Eighty a year of this part are needed, four to each overload clutch in a prosthetic hand, standing 9.2 mm and 8 mm to either side of the clutch's axis. Each ties a spring-loaded stack together and keeps the lid from turning while letting it slide: from the gear side's face, a 3 mm plate with a 3 mm hole comes first, then the lid with a 3.2 mm hole at 12 to 14.4 mm, and a pressure plate with a 2.7 mm hole at 16.6 to 18.6 mm, on which an M2.5 nut, 2 mm high, sets the force. The springs press with 500 N in all, the lid carries 0.55 N m when the clutch slips, and 4 mm are free above the first face; sweat may reach it.

Four posts share 500 N, so each pulls with 125 N. The lid's torque adds 0.55 N m / 12.2 mm / 4 = 11 N sideways on each. Stainless 303 turns well and resists sweat.

A head of 4.2 x 1 mm takes the pull on the gear side. The shank is 2.97 mm thick and is bonded into the 3 mm hole, so the post can't turn while its nut is set. It runs on for 15.8 mm, past the lid, which therefore slides on a smooth surface and never on thread. The sideways force acts about 10 mm from the plate and bends the shank with some 45 MPa.

Below it come a relief of 1.8 mm diameter and 4.7 mm of M2.5 thread. The relief is the weakest section in tension: 125 N on 2.5 mm² is 49 MPa. The thread ends 1 mm past the nut. It is cut first, next to the full bar, where the slender post is stiffest.

The part in build123d (millimetres):

```python
"""Clutch post."""

from build123d import *

BOND = 0.03
LEAD_IN = 0.3
SLIP_POST = (3, 15.8)
SLIP_POST_HEAD = (4.2, 1)
SLIP_RELIEF = (1.8, 1.1)
SLIP_THREAD = (2.5, 4.7)


def outline(corners):
    with BuildSketch() as s:
        Polygon(*[c[:2] for c in corners], align=None)
        for u, v, *r in corners:
            if r:
                fillet(s.vertices().sort_by_distance((u, v, 0))[0], r[0])
    return s.sketch


def turned(corners):
    """Revolves an outline in (r, z) about z."""
    revolve(Plane.XZ * outline(corners), Axis.Z)


SLIP_POST_END = -SLIP_POST[1] - SLIP_RELIEF[1] - SLIP_THREAD[1]


def slip_post_profile():
    """z = 0 under the head."""
    return stepped(SLIP_THREAD, SLIP_RELIEF, (SLIP_POST[0] - BOND, SLIP_POST[1]), SLIP_POST_HEAD, start=SLIP_POST_END, lead=LEAD_IN)


def stepped(*steps, start=0.0, lead=0.2):
    """Outline of a solid pin from (diameter, length) steps, with a lead-in at each end."""
    points, z = [], start
    for d, length in steps:
        points += [(d / 2, z), (d / 2, z + length)]
        z += length
    (r0, _), (r1, _) = points[0], points[-1]
    return [(0, start), (r0 - lead, start), (r0, start + lead), *points[1:-1], (r1, z - lead), (r1 - lead, z), (0, z)]


profile = slip_post_profile()

with BuildPart() as p:
    turned(profile)

result = p.part
```
